This panel closes the back of a mains-powered bench instrument, carries its power inlet and ties floor and cover together. Positions are from the panel's middle, seen from behind.

- The floor's upper face is 76.3 mm below the middle, the cover's underside 76.5 mm above it. The cover is 318 mm wide inside.
- Floor screws: M3 at x = -110, 0 and 110, 11 mm forward of the panel's outer face.
- Cover screws: one M3 each side, 40 mm up, also 11 mm forward.
- Inlet: body opening 27.5 x 32 mm at (115, -25), two M3 screws 40 mm apart on a level line. The plug is pushed and pulled with up to 60 N.
- M4 earth studs at (70, -25), (70, -52) and (-65, 40), in good contact with the metal; an M4 stud for a cable tie mount at (-110, 51).
- Dry indoor use, visible from behind. 500 a year.

The panel has to be a plate and a set of brackets at once, so I fold it from one sheet of 1.2 mm steel. Laser cutting and bending need no special tools at 500 a year. Flanges 18 mm deep run forward on all four sides: 260 mm long at top and bottom, 100 mm at the sides. They stiffen the plate against the plug's push and pull and give the floor and cover screws something to hold.

The sheet is too thin for M3 threads, so floor, cover and inlet screws get 4.2 mm holes for clinch nuts. At 11 mm from the outer face, the floor and cover holes lie 6.5 mm clear of the bend. The flanges stop short of the corners, with 1.5 mm relief slots at their ends, so the bends do not tear the plate.

The four studs press into 4 mm holes. The sheet is powder coated, with the earth faces masked so that the tags meet bare steel.

The part in OpenSCAD (millimetres):

```openscad
// Rear panel, lying with its outer face up at z = CHASSIS_T and its inner face on z = 0; forward in the case is down here.

$fn = 96;

WIDTH = 320;
HEIGHT = 155;
COVER_T = 1;
CHASSIS_T = 1.2;
COVER_PLAY = 0.4;  // a side, for the powder coat and the bends' scatter
CHASSIS_W = WIDTH - 2 * (COVER_T + COVER_PLAY);
PLAY = 0.2;
CLINCH_HOLE = 4.2;  // M3 self-clinching nuts and standoffs
FLANGE_H = 18;
LONG_FLANGE = 260;
SIDE_FLANGE = 100;
RELIEF = 1.5;
SCREW_IN = 11;
FLOOR_SCREW_X = [-110, 0, 110];
HIGH_SCREW = 40;
INLET = [115, -25];  // IEC 60320 C14, as seen from behind
INLET_CUT = [27.5, 32];
INLET_SCREWS = 40;
REAR_EARTHS = [[70, -25], [70, -52], [-65, 40]];  // for the earth leads of the inlet; of the floor and the inner front panel; of the cover
STUD_D = 4;
HOLD_REACH = 11;
REAR_MOUNT = [-110, REAR_EARTHS[2][1] + HOLD_REACH];
eps = 0.01;

module rounded_rectangle(size, r) {
    offset(r) square([size[0] - 2 * r, size[1] - 2 * r], center = true);
}

// A square bend and its leg, down from a sheet that lies on z = 0; reach and height are outside sizes.
module flange(heading, reach, width, height, t) {
    inner = t;
    outer = inner + t;
    step = 3.75;
    rotate(heading) translate([0, 0, t]) rotate([-90, 0, 0])
        linear_extrude(width, center = true)
            polygon(concat(
                [[reach - outer - eps, 0]],
                [for (a = [-90:step:0]) [reach - outer + outer * cos(a), outer + outer * sin(a)]],
                [[reach, height], [reach - t, height]],
                [for (a = [0:-step:-90]) [reach - outer + inner * cos(a), outer + inner * sin(a)]],
                [[reach - outer - eps, t]]
            ));
}

// The flanged plate with its floor and cover screw holes, before the inlet and the studs are cut.
module bulkhead() {
    t = CHASSIS_T;
    // heading, reach, width
    flanges = [
        [0, CHASSIS_W / 2, SIDE_FLANGE],
        [180, CHASSIS_W / 2, SIDE_FLANGE],
        [270, HEIGHT / 2 - t, LONG_FLANGE],
        [90, HEIGHT / 2 - COVER_T, LONG_FLANGE]
    ];
    difference() {
        union() {
            linear_extrude(t) difference() {
                rounded_rectangle([CHASSIS_W - 2 * PLAY, HEIGHT - 2 * (t + PLAY)], 2);
                for (f = flanges) rotate(f[0]) translate([f[1] - 2 * t, 0]) {
                    translate([0, -f[2] / 2 - RELIEF]) square([FLANGE_H, f[2] + 2 * RELIEF]);
                    for (side = [-1, 1]) translate([0, side * (f[2] + RELIEF) / 2])
                        hull() for (x = [-1, 1]) translate([x * RELIEF / 2, 0]) circle(d = RELIEF);
                }
            }
            for (f = flanges) flange(f[0], f[1], f[2], FLANGE_H, t);
        }
        translate([0, HIGH_SCREW, t - SCREW_IN]) rotate([0, 90, 0])
            cylinder(d = CLINCH_HOLE, h = 2 * WIDTH, center = true);
        for (x = FLOOR_SCREW_X) translate([x, 0, t - SCREW_IN]) rotate([90, 0, 0])
            cylinder(d = CLINCH_HOLE, h = HEIGHT);
    }
}

difference() {
    bulkhead();
    translate([0, 0, -eps]) linear_extrude(CHASSIS_T + 2 * eps) {
        translate(INLET) {
            rounded_rectangle(INLET_CUT, 2);
            for (side = [-1, 1]) translate([side * INLET_SCREWS / 2, 0]) circle(d = CLINCH_HOLE);
        }
        for (p = concat(REAR_EARTHS, [REAR_MOUNT])) translate(p) circle(d = STUD_D);
    }
}
```
